A flooded sonar module of 0.37 kg hangs under a vehicle, and this is the upper half of its casing, which must hold the sealed sonar can still and let all air out as it sinks. With the origin on the can's axis at its front groove, the can has a radius of 17 mm and two grooves 2 mm wide and 0.8 deep at 0 and 46 aft, a transducer 26 mm across looks out ahead and a 6 mm cable leaves aft; the mount's underside is 20 up, 60 wide, from 11 to 63 aft, with M3 threads 23 to either side at 17 and 57, and the vehicle's belly is 33.5 up elsewhere. The lower casing meets it at the axis on a rounded outline from 34 ahead to 108 aft, about 102 wide, and its screws pass up through both into the mount; 1,500 a year.

Four long screws clamp both halves to the mount, so the cover needs pillars in line with them: 7.4 mm across with 3.3 mm holes, from the joint up to the seat. The seat is a well 53 mm long across the whole top, 0.5 mm clear of the mount at each end. Ahead of it the cover rises to about 30 mm, under the 33.5 mm limit.

The casing floods, so depth puts no load on its 2.5 mm wall. PC-ABS, injection moulded and drawn upward, takes the knocks.

Two ribs, 1.5 mm thick at the joint, drop into the can's grooves and fix it lengthwise without a screw. Half-round notches clear the transducer and the cable.

The well splits the roof into two pockets that would trap air. Three 3 × 14 mm slots vent them, two ahead and one behind, and the front rib has a gap under its slot so that air can pass.

The model, in CadQuery:

```python
"""Sonar top cover, in the vehicle's frame: x to port, y aft, z up. The brief's origin, on the can's axis at its front groove, lies here at (0, 160, -106)."""

import math
import cadquery as cq

SIDES = (1, -1)
WALL = 2.5
RIB_ROOT = 0.8
FAR = 500
MOUNT_Z = -72.5
DRAIN = (3, 14, 1.4)
SONAR_Z, SONAR_FACE_R = -106, 13
SONAR_Y, SONAR_FORM = (126, 268), ((52, 50, 47), (33, 26, 17), (19, 28, 23))  # half width, height above and below: at the front, between, at the back
BRACKET_Y = (171, 223)
SADDLE = (60, 9.5, 4, -86)  # width, height, wall, underside
SONAR_SCREW_X = 23
SONAR_SCREW_Y = (177, 217)
CAN_R = 17
CAN_GROOVES = (160, 206)
SONAR_VENT_Y = (141, 159, 235)  # at the crowns ahead of the saddle and behind it


def posts(spots, d, start, end, draft=0.5):
    """Upright rounds of diameter d at start, which grow by their draft toward end."""
    far = d / 2 + (end - start) * math.tan(math.radians(draft))
    cone = cq.Solid.makeCone(d / 2, far, end - start)
    return cq.Workplane(origin=(0, 0, start)).pushPoints(spots).eachpoint(cone, True)


def tapered(y, width, height, corner, start, end, draft=1.0):
    """A rounded rectangle on the centreline, drawn from start to end and growing by its draft."""
    grow = abs(end - start) * math.tan(math.radians(draft))
    near = cq.Sketch().rect(width, height).vertices().fillet(corner)
    far = cq.Sketch().rect(width + 2 * grow, height + 2 * grow).vertices().fillet(corner + grow)
    return (
        cq.Workplane(origin=(0, y, start))
        .placeSketch(near, far.moved(cq.Location(cq.Vector(0, 0, end - start))))
        .loft(ruled=True)
    )


def rod(y, d, depth):
    """A round along the can's axis, from y aft."""
    return cq.Workplane("XZ", origin=(0, y, SONAR_Z)).circle(d / 2).extrude(-depth)


def polar(radius, angle):
    return radius * math.cos(math.radians(angle)), radius * math.sin(math.radians(angle))


def smooth(points):
    """A smooth closed wire through the points."""
    points = [cq.Vector(*p) for p in points]
    way = (points[1] - points[-1]) * (2 / 3) - (points[2] - points[-2]) * (1 / 12)
    edge = cq.Edge.makeSpline(
        [*points, points[0]],
        tangents=[way, way],
        parameters=list(range(len(points) + 1)),
        scale=False,
    )
    return cq.Wire.assembleEdges([edge])


def vent(y, start, end):
    """A slot that lets air out and sand be flushed"""
    return tapered(y, *DRAIN, start, end, 0.6)


def squircle(angle, fullness):
    x, y = polar(1, angle)
    full = (abs(x) ** fullness + abs(y) ** fullness) ** (1 / fullness)
    return x / full, y / full


def sonar_body(wall=0.0):
    rings, (front, back) = [], SONAR_Y
    for angle in range(30, 151, 6):
        along, share = squircle(angle, 6)
        run = (1 - along) / 2
        beam, above, below = (
            ((1 - run) ** 2 * a + 2 * run * (1 - run) * b + run**2 * c - wall) * share
            for a, b, c in SONAR_FORM
        )
        y = front + wall + (back - front - 2 * wall) * run
        section = [squircle(90 + 15 * n, 2.8) for n in range(24)]
        rings.append(smooth([(beam * x, y, SONAR_Z + (above if z > 0 else below) * z) for x, z in section]))

    ends = [(front + wall + 0.5 + abs(z) / 40, SONAR_Z + z) for z in (40, 0, -40)]
    ends += [(back - wall - 0.5 - abs(z) / 40, SONAR_Z + z) for z in (-40, 0, 40)]
    between = cq.Workplane("YZ", origin=(-60, 0, 0)).polyline(ends).close().extrude(120)
    return cq.Workplane(obj=cq.Solid.makeLoft(rings)).intersect(between)


def sonar_hollow(well, bosses):
    """The room in the cover, with two cradles that catch the can's grooves."""
    room = sonar_body(WALL).cut(well).cut(bosses)
    for y in CAN_GROOVES:
        room = room.cut(tapered(y, 38, 1.5, 0.5, SONAR_Z, SONAR_Z + 40, 0.55))
    # where the cradles meet the ceiling
    front, back = (
        cq.selectors.BoxSelector((-25, y - 3, SONAR_Z + 1), (25, y + 3, SONAR_Z + 40), boundingbox=True)
        for y in CAN_GROOVES
    )
    hollow = room.edges(front + back).fillet(RIB_ROOT)
    for y in CAN_GROOVES:
        hollow = hollow.union(rod(y - 5, 2 * CAN_R - 1.5, 10))

    # For the transducer's face and for the cable.
    hollow = hollow.union(rod(SONAR_Y[0] - 23, 2 * SONAR_FACE_R + 0.4, 30))
    hollow = hollow.union(rod(SONAR_Y[1] - 7, 9, 30))

    below = cq.Workplane(origin=(0, 0, SONAR_Z)).rect(2 * FAR, 2 * FAR).extrude(-FAR)
    return hollow.union(below)


spots = [(side * SONAR_SCREW_X, y) for y in SONAR_SCREW_Y for side in SIDES]
middle = sum(BRACKET_Y) / 2
length = BRACKET_Y[1] - BRACKET_Y[0] + 1

# The outside, with the saddle's well and the screw holes
outer = (
    sonar_body()
    .cut(tapered(middle, 120, length, 2, SADDLE[3], SADDLE[3] + 20, 2))
    .cut(posts(spots, 3.3, SONAR_Z - 1, SADDLE[3]))
)

# The hollow, open at the joint
gap = tapered(CAN_GROOVES[0], DRAIN[0] + 0.4, 6, 0.5, MOUNT_Z, SONAR_Z, 0.6).intersect(sonar_body(WALL + 0.3))  # in the cradle, under a vent
hollow = sonar_hollow(
    tapered(middle, 120, length + 2 * WALL, 2, SADDLE[3] - WALL, SADDLE[3] + 20, 2),
    posts(spots, 7.4, SONAR_Z, SADDLE[3]),
).union(gap)

vents = cq.Workplane().newObject([vent(y, SONAR_Z + CAN_R, MOUNT_Z).val() for y in SONAR_VENT_Y])

result = outer.cut(hollow).cut(vents)
```
